This part caps a robot's lamp tower and carries its head and push rail. Datum: tower axis, top of the column.

- Column: M10 tie rod on the axis; M6 screws from below at (±44, ±33); 22 mm cable bushes at (±20, ±20).
- Cage posts: M4 at (±55, ±125).
- Six lamp holders, 30 mm bodies, on a 200 circle from 30°; M3 screws 21 either side, tangentially. Lamps are changed from above.
- Head cover: M4 at (±62, ±98); its rim is at z = 11. Tray below: 2.9 mm screws at (±112, ±66); its wall rises round the plate to z = 14, with notches about 20 mm wide at ±75 on each side.
- Rail: 22 mm aluminium tube, 370 square on its centre line, at z = 32.
- Loudspeaker facing the rear at y = -135, z = 49: cut-out 37, M3 at ±23.3.
- Circuit board above: M3 at (±55, 15 and 69). Aerial: M6 at (-112, 0).

The rail takes 100 N forward or 300 N down at mid-side. The head is 280 square inside. 500 a year.

Everything here refers to one level, so a single flat sheet should hold it all. I take 4 mm 5052, which bends without cracking and welds to the aluminium rail. The plate is 264 mm square, inside the head.

Eight struts, 30 mm wide, run out from its edges and bend up 40° to the rail, two on each side at ±75 mm. They are welded to the tube. With 300 N at mid-side, if the two nearest carry it alone, each sees 150 N × 53 mm = 8 N m. On 30 × 4 mm that is 99 MPa. The alloy typically yields near 190, but H32 sheet is only guaranteed about 160, and about 65 within 25 mm of a weld, where the same load still makes 52. Struts 18 mm wide would see 166 and 86 MPa, too much in both places. The tray's notches are too narrow for 30 mm, so I ask its designer to widen them by 12 mm, to about 32, and to cut them through the wall only, so that the tray's screw bosses keep their full height under the plate. The rail must still be load-tested.

A 60 mm tab, bent up between reliefs, holds the loudspeaker upright.

The lamp openings are 30.6 mm, so a 26 mm lamp draws out upward once its holder is off. Clinch nuts take the column's M6 screws from below, and pressed-in standoffs carry the board.

The part in build123d (millimetres):

```python
"""Upper plate. Carries the head and the upper lamp holders; eight struts rise from it to the rail."""

import math
from itertools import pairwise
from build123d import *

UNDER = (Align.CENTER, Align.CENTER, Align.MAX)
RIGHT = (1, 0, 0)
REAR = (0, -1, 0)
SIDES = (-1, 1)


def four(x, y, about=(0, 0)):
    return [(about[0] + i * x, about[1] + k * y) for i in SIDES for k in SIDES]


def two(x, y):
    return [(-x, y), (x, y)]


def polar(r, angle):
    return r * math.cos(math.radians(angle)), r * math.sin(math.radians(angle))


def tan(angle):
    return math.tan(math.radians(angle))


CLEAR = {3: 3.4, 4: 4.5, 5: 5.5, 6: 6.6, 8: 9, 10: 11}  # ISO 273 clearance holes
CLINCH = {3: (4.2, 6.3, 1.5), 4: (5.4, 7.9, 2), 6: (8.7, 11, 4), 8: (10.5, 12.7, 5.5)}  # self-clinching nuts: shank, body, height
PLATE_Z = 1113
PLATE_T = 4
PLATE_HALF = 132
PLATE_R = 36
FLANGE_FIX = four(44, 33)
FLANGE_WAYS = four(20, 20)
FLANGE_WAY_D = 22
LAMP_R, LAMP_ANGLES = 100, range(30, 390, 60)
LAMP_AT = [polar(LAMP_R, a) for a in LAMP_ANGLES]
HOLDER_D = 30
HOLDER_EAR = 21
HOOP_HALF = 133
HOOP_D = 8
CAGE_POST_D = 8
CAGE_POSTS = four(55, HOOP_HALF - (HOOP_D + CAGE_POST_D) / 2)
HEAD_FIX = four(62, 98)
PAN_FIX = four(112, 66)
RAIL_HALF = 185
RAIL_D = 22
RAIL_Z = 1145
STRUT_X, STRUT_W, STRUT_RISE = 75, 30, 40  # the width allows for sheet softened by the rail's welds
SPEAKER_Y, SPEAKER_Z, SPEAKER_TAB, SPEAKER_CUT, SPEAKER_FIX = -135, 1162, (60, 1188), 37, 33 / math.sqrt(2)
AERIAL_AT = (-112, 0)
HEAD_BOARD_AT = (0, 42)
HEAD_BOARD_FIX = four(55, 27)
HEAD_STANDOFF = (4.2, 22)


def folded(corners, t):
    """The section of a sheet of thickness t, bent with an inside radius of t, about its middle line."""
    points = [Vector(p) for p in corners]
    normals = [(b - a).normalized().rotate(Axis.Z, 90) for a, b in pairwise(points)]
    mitres = [normals[0], *[(m + n) / (1 + m.dot(n)) for m, n in pairwise(normals)], normals[-1]]
    with BuildSketch() as section:
        with BuildLine():
            Polyline(*[p - m * t / 2 for p, m in zip(points, mitres)], *[p + m * t / 2 for p, m in zip(points, mitres)][::-1], close=True)
        make_face()
        for p, mitre, (m, n) in zip(points[1:], mitres[1:], pairwise(normals)):
            inward = mitre * math.copysign(t / 2, m.cross(n).Z)
            fillet(section.vertices().sort_by_distance(p + inward)[0], t)
            fillet(section.vertices().sort_by_distance(p - inward)[0], 2 * t)
    return section.sketch


def rear_plane(y, z=0):
    """Upright at y, facing the rear: its x is the robot's, its y points up."""
    return Plane((0, y, z), x_dir=RIGHT, z_dir=REAR)


HOLDER_FIX = [tuple(Vector(LAMP_R, s * HOLDER_EAR).rotate(Axis.Z, a))[:2] for a in LAMP_ANGLES for s in SIDES]
HEAD_BOARD_POSTS = [(HEAD_BOARD_AT[0] + x, HEAD_BOARD_AT[1] + y) for x, y in HEAD_BOARD_FIX]

mid, rise = PLATE_T / 2, RAIL_Z - PLATE_Z
knee, reach = RAIL_HALF - (rise - mid) / tan(STRUT_RISE), polar(RAIL_D / 2, STRUT_RISE)
strut = folded([(PLATE_HALF - 2, mid), (knee, mid), (RAIL_HALF - reach[0], rise - reach[1])], PLATE_T)
tab = folded([(SPEAKER_Y + 14, mid), (SPEAKER_Y + mid, mid), (SPEAKER_Y + mid, SPEAKER_TAB[1] - PLATE_Z)], PLATE_T)
with BuildPart() as plate:
    with BuildSketch():
        RectangleRounded(2 * PLATE_HALF, 2 * PLATE_HALF, PLATE_R)
        with Locations((0, SPEAKER_Y + 11)):
            Rectangle(SPEAKER_TAB[0] + 2 * PLATE_T + 2, 20, align=UNDER[::2], mode=Mode.SUBTRACT)  # bend reliefs
        for points, d in (([(0, 0)], CLEAR[10]), (FLANGE_FIX, CLINCH[6][0]), (FLANGE_WAYS, FLANGE_WAY_D), (LAMP_AT, HOLDER_D + 0.6), (CAGE_POSTS + HEAD_FIX, CLEAR[4]),
                          ([AERIAL_AT], 6), (HOLDER_FIX, 3), (PAN_FIX, CLEAR[3]), (HEAD_BOARD_POSTS, HEAD_STANDOFF[0])):
            with Locations(points):
                Circle(d / 2, mode=Mode.SUBTRACT)
    extrude(amount=PLATE_T)
    for turn in range(0, 360, 90):
        for side in SIDES:
            extrude(Rot(0, 0, turn) * (Plane.XZ.offset(side * STRUT_X) * strut), STRUT_W / 2, both=True)
    extrude(Plane.YZ * tab, SPEAKER_TAB[0] / 2, both=True)  # for the loudspeaker
    with BuildSketch(rear_plane(SPEAKER_Y, SPEAKER_Z - PLATE_Z)):
        Circle(SPEAKER_CUT / 2)
        with Locations(two(SPEAKER_FIX, 0)):
            Circle(1.5)
    extrude(amount=-PLATE_T, mode=Mode.SUBTRACT)

result = plate.part
```
